Twelve 3 mm balls at 4 mm pitch run in a row between two upright, grooved steel faces 1.2 mm apart, and this part spaces them. It should also hold the balls while the row is handled and pushed into the grooves from one end. The grooves are 60 mm long and 2.8 mm wide at their mouths, and the row travels 5.75 mm each way at up to 10 mm/s, in grease. Measured from the plane through the ball centres, one face curves inwards below the row: it is 0.52 mm away at 1.7 mm below the centres and 0.36 mm away at 2.6 mm below. Screw heads at the grooves' ends, fitted after the row, keep the balls in; they stand 0.95 mm from the same plane on either side, and the part's ends pass between them. The part carries no load but its own drag. Each stage has two rows, so 2,000 are needed a year.

A flat spacer would do for running, but loose balls would fall out at assembly. So the part must grip them, and acetal is springy and slippery enough to do that. At 2,000 a year a small mould pays.

The strip is 49 × 5.2 × 0.8 mm with 3.2 mm pockets. A narrow rib on each face is cut by the pockets into claws, whose tips follow a 2.75 mm circle, so a 3 mm ball snaps in and stays. The claws make the part 1.6 mm thick, more than the gap, but they lie close to the middle line and run inside the grooves.

On one face the claws stand above the middle line, on the other below it. No claw lies behind another, so the two mould halves reach them through the pockets without an undercut.

The long edges taper to 0.4 mm. At full thickness the lower edge would touch the curved face, which is only 0.36 mm away there.

CAD program (FreeCAD, mm):

```python
"""Ball cage. A strip with a rib on each face; the pockets cut the ribs into claws, which snap over the balls, so a row is handled and fed in as one piece.

The strip lies flat here: x runs along the row, y points up in use, and the ball centres lie on z = 0.
"""

import FreeCAD as App
import Part
from FreeCAD import Vector

CORNER = 1
BALLS = 12                  # in a row
BALL_PITCH = 4
CAGE_L, CAGE_H, CAGE_T = 49, 5.2, 0.8
CAGE_TAPER = (0.9, 0.2)     # of the long edges, width and depth: the lower one clears the face that curves inwards below the row
CAGE_POCKET = 3.2
CLAW_W, CLAW_SPAN, CLAW_MOUTH = 0.7, 1.6, 2.75  # the claws between the pockets close over the 3 mm balls
CLAW_OFFSET = 0.25          # from the middle line, to one side on each face: no claw lies behind another
CLAW_ROOT = 0.2
BOTH = (-1, 1)


def turned(profile):
    """A solid round z through (radius, z) points."""
    points = [Vector(r, 0, z) for r, z in profile]
    face = Part.Face(Part.makePolygon(points + points[:1]))
    return face.revolve(Vector(0, 0, 0), Vector(0, 0, 1), 360)


BALL_X = [(k - (BALLS - 1) / 2) * BALL_PITCH for k in range(BALLS)]


def cage_pocket():
    """The room of one ball: straight through the strip, and closing towards the claws' tips."""
    half = [(CAGE_POCKET / 2, (CAGE_T + CLAW_ROOT) / 2), (CLAW_MOUTH / 2, CLAW_SPAN / 2), (0, CLAW_SPAN / 2)]
    pocket = turned([(r, -z) for r, z in reversed(half)] + half)
    rims = [e for e in pocket.Edges
            if isinstance(e.Curve, Part.Circle) and abs(e.Curve.Radius - CAGE_POCKET / 2) < 1e-4]
    return pocket.makeFillet(CLAW_ROOT, rims)


edge, flat = CAGE_T / 2 - CAGE_TAPER[1], CAGE_H / 2 - CAGE_TAPER[0]
claw = (CLAW_OFFSET, CLAW_OFFSET + CLAW_W)
face = [(CAGE_H / 2, edge), (flat, CAGE_T / 2),
        (claw[1], CAGE_T / 2), (claw[1], CLAW_SPAN / 2), (claw[0], CLAW_SPAN / 2), (claw[0], CAGE_T / 2),
        (-flat, CAGE_T / 2), (-CAGE_H / 2, edge)]
section = [Vector(-CAGE_L / 2, y, z) for y, z in face + [(-y, -z) for y, z in face]]
cage = Part.Face(Part.makePolygon(section + section[:1])).extrude(Vector(CAGE_L, 0, 0))

roots = [Vector(0, i * y, i * CAGE_T / 2) for i in BOTH for y in claw]
cage = cage.makeFillet(CLAW_ROOT, [e for e in cage.Edges
                                   if any(e.CenterOfMass.distanceToPoint(root) < 1e-4 for root in roots)])

outline = Part.makeBox(CAGE_L, CAGE_H, 2 * CLAW_SPAN, Vector(-CAGE_L / 2, -CAGE_H / 2, -CLAW_SPAN))
outline = outline.makeFillet(CORNER, [e for e in outline.Edges if e.BoundBox.ZLength > CLAW_SPAN])
cage = cage.common(outline)

pocket = cage_pocket()
cage = cage.cut([pocket.translated(Vector(x, 0, 0)) for x in BALL_X])

result = cage
Part.show(result)
```
